- Job: joins two screw mounts to the deck of a small rover. 4 a year.
- Datum: x along the screws, y outboard, z up from the mounts' flat tops. The screw axis is at y = 0, z = -78.
- Deck, above: its underside is flat at z = 50 as far out as y = -35.3, then slopes down 30° outboard. It has 4.5 mm holes at x = ±41: one pair at y = -48, and two pairs on the slope, 24 and 58 mm down from the top face's corner (y = -34, z = 55).
- Mounts, below: M6 threads at x = ±13.5 and ±25.5, y = ±18; 4 mm dowels at x = ±19.5, y = ±26, standing up 6 mm.
- Two 7 mm cables pass near the centre. Either one's 18 mm connector must pass while the other cable stays.
- A 68 mm wide opening in the slope gives access from above.
- Load: 300 N upward, 233 mm along x from the middle.
- Mud, water and frost.

The load makes a moment of 300 × 0.233 = 70 N m about the middle, so the saddle needs a wide stance under the deck. A channel, open upward, gives it: two 8 mm walls 82 mm apart between centres carry 70 / 0.082 = 850 N up and down, about 285 N for each of three M4 screws. The screws go straight into the walls' top edges.

I saw the piece from 90 x 50 channel and mill the 30° slope and the holes. A shallow relief at the ridge clears the inside of the deck's bend, so the saddle bears on both flats.

The 8 mm floor takes the M6 bolts from above, within reach of the opening. Its 50 x 22 slot leaves each connector its own half. The dowel holes are 4.1 mm, which takes up error in the pitch of a mount's two dowels. Tumbling breaks the edges, and anodising protects the aluminium.

The part in build123d (millimetres):

```python
"""Saddle."""

import math
from build123d import *

UP = (Align.CENTER, Align.CENTER, Align.MIN)
CLEAR = {3: 3.4, 4: 4.5, 5: 5.5, 6: 6.6}  # clearance holes
PITCH = {3: 0.5, 4: 0.7, 5: 0.8, 6: 1}
TRACK = 600
DECK_Y = 266
SHEET = 5
SLOPE = 30
SADDLE_W, SADDLE_H, SADDLE_WALL = 90, 50, 8
SADDLE_FROM, SADDLE_SLOPE = -72, 94  # its inner end, from the screw's axis; the length of its slope
SADDLE_RIDGE = DECK_Y - SHEET * math.tan(math.radians(SLOPE / 2)) - TRACK / 2
SADDLE_RELIEF = (4, 0.8)  # clears the inside of the bend
SADDLE_X = (SADDLE_W - SADDLE_WALL) / 2
SADDLE_SCREW_Y, WING_SCREWS, SADDLE_THREAD = 252, (24, 58), 11
CABLE_SLOT = (50, 22)  # each half passes a connector's nut while the other mount and its cable are in place
LEG_GAP = 1
FOOT_BOLTS, FOOT_DOWELS = [(-18, 13), (18, 13), (-18, 25), (18, 25)], [(-26, 19), (26, 19)]  # along y, and along x from the mount's inner face
SADDLE_PEG_HOLE = 4.1  # takes the error in the pitch of a mount's two dowels
EDGE = 0.5  # chamfer round the slot's upper edge and at the dowel holes' mouths
SADDLE_BOLTS = [(s * (LEG_GAP / 2 + z), y) for s in (1, -1) for y, z in FOOT_BOLTS]
SADDLE_PEGS = [Location((s * (LEG_GAP / 2 + z), y, 0), (180, 0, 0)) for s in (1, -1) for y, z in FOOT_DOWELS]
SADDLE_TOP_HOLES = [Location((s * SADDLE_X, SADDLE_SCREW_Y - TRACK / 2, SADDLE_H)) for s in (1, -1)]
SADDLE_SLOPE_HOLES = [Location((s * SADDLE_X, DECK_Y - TRACK / 2, SADDLE_H + SHEET), (-SLOPE, 0, 0)) * Pos(0, w, -SHEET) for s in (1, -1) for w in WING_SCREWS]


def turned(outside, inside):
    """The half section between an outside and an inside outline."""
    with BuildSketch(Plane.XZ) as section:
        with BuildLine():
            Polyline([(d / 2, z) for d, z in outside + inside[::-1]], close=True)
        make_face()
    return section.sketch


def led_in_hole(d, depth):
    """A hole that goes down from z = 0, with a chamfer at its mouth."""
    with BuildPart() as hole:
        revolve(turned([(d, -depth), (d, -EDGE), (d + 2 * EDGE, 0)], [(0, -depth), (0, 0)]), Axis.Z)
    return hole.part


def tap_drill_depth(size, depth):
    return depth + 2 * PITCH[size]


def tapped_hole(size, depth):
    """A blind thread that goes down from z = 0, and the tap drill's hole beyond it."""
    core, floor = size - PITCH[size], tap_drill_depth(size, depth)
    with BuildPart() as hole:
        revolve(turned([(0, -floor - 0.3 * core), (core, -floor), (core, -depth), (size, -depth), (size, 0)], [(0, 0)]), Axis.Z)
    return hole.part


toe = Vector(SADDLE_RIDGE, SADDLE_H) + Vector(SADDLE_SLOPE, 0).rotate(Axis.Z, -SLOPE)
with BuildPart() as saddle:
    with BuildSketch(Plane.YZ):
        Polygon((SADDLE_FROM, 0), (toe.X - toe.Y * math.tan(math.radians(SLOPE)), 0), (toe.X, toe.Y), (SADDLE_RIDGE, SADDLE_H), (SADDLE_FROM, SADDLE_H), align=None)
    extrude(amount=SADDLE_W / 2, both=True)
    with Locations((0, 0, SADDLE_WALL)):
        Box(SADDLE_W - 2 * SADDLE_WALL, 4 * SADDLE_W, SADDLE_H, align=UP, mode=Mode.SUBTRACT)
    with Locations((0, SADDLE_RIDGE, SADDLE_H - SADDLE_RELIEF[1])):
        Box(SADDLE_W, 2 * SADDLE_RELIEF[0], SADDLE_H, align=UP, mode=Mode.SUBTRACT)
    with BuildSketch():
        SlotOverall(*CABLE_SLOT)
    extrude(amount=SADDLE_WALL, mode=Mode.SUBTRACT)
    chamfer(saddle.faces().filter_by(Plane.XY).sort_by(Axis.Z)[1].inner_wires()[0].edges(), EDGE)
    with Locations(*SADDLE_BOLTS):
        Hole(CLEAR[6] / 2)
    with Locations(*SADDLE_PEGS):
        add(led_in_hole(SADDLE_PEG_HOLE, SADDLE_WALL), mode=Mode.SUBTRACT)
    with Locations(*SADDLE_TOP_HOLES, *SADDLE_SLOPE_HOLES):
        add(tapped_hole(4, SADDLE_THREAD), mode=Mode.SUBTRACT)

result = saddle.part
```
